Pupils fix their experiments on top of a small indoor drone, and this part is what they fix them to.

It rests on two upright posts, 6 mm in diameter, 36 mm either side of the craft's centre, and each post takes an M3 screw from above. The experiments weigh up to 20 g and are built from parts with 3.2 mm holes at 8 mm pitch. The controller lies 34 mm below. A USB lead plugs into it from above, 22 mm to one side of the line through the posts, so keep within 17 mm of that line. Every gram costs flight time. Yearly need: 3,000.

With 20 g in the middle of a 72 mm span the bending moment is only 0.2 × 72 / 4 = 3.6 N·mm. Glass-epoxy 1 mm thick is enough: across a row of three holes 14.9 mm remains, so the stress is 3.6 / (14.9 / 6) = 1.5 MPa. The outline and holes are drilled and routed, with no mould.

The plate is 24.5 mm wide, which holds three rows of holes at 8 mm pitch and stays 12.25 mm from the centre line, clear of the USB lead. Seven columns give 21 holes for experiments. Each end has three more holes at 36 mm radius, and the middle one takes the post's screw. The ends are arcs of 40.2 mm radius, which leave 2.6 mm of plate outside those holes.

The model, in FreeCAD:

```python
"""Deck."""

import math
import FreeCAD as App
import Part
from FreeCAD import Vector

GRID = 8  # hole pitch of the kit
HOLE_D = 3.2
TAB_HOLE_R = 36
TAB_HOLE_X = math.sqrt(TAB_HOLE_R**2 - GRID**2)
DECK_T, DECK_W, DECK_END_R, DECK_COLUMNS = 1, 24.5, 40.2, 7
CORNER_R = 1.5


def deck_holes():
    grid = [((k - DECK_COLUMNS // 2) * GRID, y) for k in range(DECK_COLUMNS) for y in (-GRID, 0, GRID)]
    return grid + [(s * x, y) for s in (-1, 1) for x, y in ((TAB_HOLE_X, -GRID), (TAB_HOLE_R, 0), (TAB_HOLE_X, GRID))]


def deck_outline():
    # centre of the corner arc, tangent to the straight side and the round end
    cy = DECK_W / 2 - CORNER_R
    cx = math.sqrt((DECK_END_R - CORNER_R)**2 - cy**2)
    a = math.atan2(cy, cx)
    mid = (a + math.pi / 2) / 2

    end_x, end_y = DECK_END_R * math.cos(a), DECK_END_R * math.sin(a)
    mid_x, mid_y = cx + CORNER_R * math.cos(mid), cy + CORNER_R * math.sin(mid)
    side_y = DECK_W / 2

    edges = []
    for s in (1, -1):  # each half is the other turned by 180 degrees
        p1 = Vector(s * end_x, -s * end_y, 0)
        p2 = Vector(s * end_x, s * end_y, 0)
        p3 = Vector(s * cx, s * side_y, 0)
        p4 = Vector(-s * cx, s * side_y, 0)
        p5 = Vector(-s * end_x, s * end_y, 0)
        edges += [
            Part.Arc(p1, Vector(s * DECK_END_R, 0, 0), p2).toShape(),
            Part.Arc(p2, Vector(s * mid_x, s * mid_y, 0), p3).toShape(),
            Part.LineSegment(p3, p4).toShape(),
            Part.Arc(p4, Vector(-s * mid_x, s * mid_y, 0), p5).toShape(),
        ]
    return Part.Face(Part.Wire(edges))


deck = deck_outline().extrude(Vector(0, 0, DECK_T))
holes = [Part.makeCylinder(HOLE_D / 2, DECK_T + 2, Vector(x, y, -1)) for x, y in deck_holes()]

result = deck.cut(holes)
Part.show(result)
```
